Background: a pump shaft carries torque from a coupling, through two bearings and past two seals, into the wet chamber of a resin pump. Heights count from the underside of the lower bearing.
- Bearings: 6 x 15 x 5, from 0 to 5 and from 10.5 to 15.5. Inner rings are pressed on; the lower one goes on from the wet end.
- Lip seals: polyethylene, for a 6 mm shaft, from -27 to -22. Their track must not be scored by the bearing on its way.
- Coupling hub: 4 mm bore, from 18 to 25, with a set screw that needs a flat 1.5 from the axis. The shaft must not reach the hub's upper face.
- Wet end at -31.5: it takes a tang 3.96 across and 4.5 long, held by a 2 mm cross pin 2.3 inside.
- Torque 0.7 Nm at most, both ways; thrust 33 N upward; 120 rpm.
- Resin and hardener wet the lower end.
- Needed: 800 a year.

Since resin reaches the lower end, the shaft is stainless 316. It is turned, and the bearing seats and seal track are ground in one holding so that they run true to each other.

Both seats are 6 mm, ground 0 to 0.006 over, so no inner ring is loose. Between them an 8 mm collar fills the 5.5 mm gap and passes the thrust to the upper bearing. Below, the seal track is 5.95: the lower ring slides over it without touching and tightens only at its seat.

The wet end is 5.6 across, so burrs at the pin's hole stay below the track. Its socket is 4 across and 4.6 deep, 0.1 more than the tang. At 0.7 Nm the pin bears with about 146 N on each 0.8 mm wall, 91 MPa.

The upper stub is 3.98 across and 6.5 long, 0.5 short of the hub's face. At the flat, a 3.49 circle still fits inside; alone it would carry 0.7 Nm at 84 MPa.

The part in CadQuery (millimetres):

```python
"""Twin shaft."""

import cadquery as cq


class Flex:
    """A wound flexible shaft with its sheath and two swaged ferrules, whose tangs are pinned across in the rotor and the pump shaft."""

    def __init__(self, tang_d, tang_l, pin, pin_z):
        self.tang_d = tang_d
        self.tang_l = tang_l
        self.pin = pin
        self.pin_z = pin_z


class Spindle:
    """A pump shaft, measured from the underside of its lower bearing."""

    def __init__(self, d, collar_d, tail, span, hub_z):
        self.d = d
        self.collar_d = collar_d
        self.tail = tail
        self.span = span
        self.hub_z = hub_z


class Coupling:
    """A jaw coupling: two like hubs and an elastomer star."""

    def __init__(self, bore, flat, hub_l):
        self.bore = bore
        self.flat = flat
        self.hub_l = hub_l


SLIP = 0.04
END_PLAY = 0.1
LIGHT_PRESS = 0.01
EDGE = 0.2
BEARING_W = 5
TRACK_UNDER = 0.05
NOSE_UNDER = 0.4
SMALL_FLEX = Flex(tang_d=4, tang_l=4.5, pin=(2, 6), pin_z=2.3)
SMALL_COUPLING = Coupling(bore=4, flat=1.5, hub_l=7)
JAW_GAP = 0.5
TWIN_SPINDLE = Spindle(d=6, collar_d=8, tail=31.5, span=10.5, hub_z=18)


def chamfered(corners):
    """The points (radius, z) of a half section whose corners are (diameter, z) or (diameter, z, chamfer)."""
    ring, points = [cq.Vector(c[0] / 2, c[1]) for c in corners], []
    for k, corner in enumerate(corners):
        here, neighbours = ring[k], (ring[k - 1], ring[(k + 1) % len(ring)])
        points += [here + (other - here).normalized() * corner[2] for other in neighbours] if len(corner) > 2 else [here]
    return [(round(p.x, 4), round(p.y, 4)) for p in points]


def eye(flex, z, way):
    """The corners of the socket for a ferrule's tang, from its mouth at z to its floor."""
    floor = z + way * (flex.tang_l + END_PLAY)
    return [(flex.tang_d, z), (flex.tang_d, floor), (0, floor)]


def pin_hole(flex, d, z):
    """The joint's pin is pressed in, and driven out to change the rotor or the seals."""
    return cq.Workplane("XZ", origin=(0, 0, z)).circle(flex.pin[0] / 2 - LIGHT_PRESS).extrude(d, both=True)


def stub_top(spindle, coupling):
    return spindle.hub_z + coupling.hub_l - JAW_GAP


def seal_track(spindle, flex):
    """Its diameter and its ends. It begins past the pin, and the lower bearing slides over it without touching."""
    return spindle.d - TRACK_UNDER, flex.pin_z + flex.pin[0] / 2 + 1 - spindle.tail, 0


def shaft_section(spindle, coupling, flex):
    d, tail, stub, top = spindle.d, -spindle.tail, coupling.bore - SLIP / 2, stub_top(spindle, coupling)
    track, low, high = seal_track(spindle, flex)
    return [(d - NOSE_UNDER, tail, EDGE), (d - NOSE_UNDER, low - 0.6), (track, low), (track, high), (d, high),
            (d, BEARING_W), (spindle.collar_d, BEARING_W), (spindle.collar_d, spindle.span), (d, spindle.span),
            (d, spindle.hub_z, 0.3), (stub, spindle.hub_z), (stub, top, 0.3), (0, top), *eye(flex, tail, 1)[::-1]]


spindle = TWIN_SPINDLE
coupling = SMALL_COUPLING
flex = SMALL_FLEX

# the flat for the hub's set screw
flat = (
    cq.Workplane("XY", origin=(0, -coupling.flat - coupling.bore, spindle.hub_z + 1))
    .box(coupling.bore, coupling.bore, coupling.hub_l, centered=(True, False, False))
)

result = (
    cq.Workplane("XZ")
    .polyline(chamfered(shaft_section(spindle, coupling, flex)))
    .close()
    .revolve(360, (0, 0), (0, 1))
    .cut(flat)
    .cut(pin_hole(flex, spindle.d - NOSE_UNDER, flex.pin_z - spindle.tail))
)
```
